Close one end of a small toy crate that carries 20 g of loose things on a forklift and is sometimes shoved along by the truck. The panel stands on the crate's floor between two side walls, 3 mm thick, whose inner faces are 50 mm apart and which rise 27.5 mm above the floor's top; each wall has an upright slot 10.25 mm high and 3.25 mm wide, centred 12.5 mm above the floor. Children push the crate together by hand, glue is ruled out, it must not fall apart when picked up by its walls, and two per crate make 4,000 a year.

With slots 3.25 mm wide waiting in the walls, a 3 mm sheet is the natural stock, and laser-cut MDF needs no tool for it.

The panel is 50 mm wide, so its edges butt against both walls and keep the crate square. It is 27.5 mm high: it rests on the floor and finishes level with the walls, leaving no step for fingers to catch.

One tab on each edge, 10 mm high and 3 mm deep, fills the wall's slot and ends flush outside. A plain tab would have 0.25 mm of play and let the walls drop off. Each tab therefore has a small nib on its upper and lower edge, which crushes on the way in and leaves it 0.24 mm tight. The nibs press along the slot's length and not on the thin board beside it. The tab's tip is chamfered 0.5 mm to start it by hand.

A shove on the panel bears on the slots' closed sides, so the press fit only has to keep the walls from spreading.

The model, in FreeCAD:

```python
"""Crate end, drawn flat: x runs across the crate from its middle, y points up, and the top of the crate's floor is at y = 58."""

import FreeCAD as App
import Part
from FreeCAD import Vector

SIDES = (-1, 1)
T = 3
PLAY = 0.25  # of a tab in its slot
TAB_LEAD = 0.5  # chamfer at a tab's tip
NIB_L, NIB_FOOT, NIB_CRUSH = 0.6, 2, 0.12
NIB_H = PLAY / 2 + NIB_CRUSH
TAB = 10
FORK_TOP = 52
CRATE_Y = 26.5
CRATE_TOP = 85.5
CRATE_FLOOR_Z = FORK_TOP + T
CRATE_TAB_Z = 70.5


def make_tab(root, angle, length=TAB):
    """A pressed tab one sheet deep; angle 0 points to +v. The nibs of a pressed tab slope up from its tip."""
    half = length / 2
    nib = [(half, (T - NIB_FOOT) / 2), (half + NIB_H, (T - NIB_L) / 2), (half + NIB_H, (T + NIB_L) / 2)]
    edge = [(half, 0), *nib, (half, T - TAB_LEAD), (half - TAB_LEAD, T)]
    corners = edge + [(-u, v) for u, v in reversed(edge)]
    points = [Vector(u, v, 0) for u, v in corners]
    tab = Part.Face(Part.makePolygon(points + points[:1])).extrude(Vector(0, 0, T))
    tab.Placement = App.Placement(root, App.Rotation(Vector(0, 0, 1), angle))
    return tab


half = CRATE_Y - T / 2
floor_top = CRATE_FLOOR_Z + T
end = Part.makeBox(2 * half, CRATE_TOP - floor_top, T, Vector(-half, floor_top, 0))
tabs = [make_tab(Vector(side * half, CRATE_TAB_Z, 0), -90 * side) for side in SIDES]

result = end.multiFuse(tabs).removeSplitter()
Part.show(result)
```
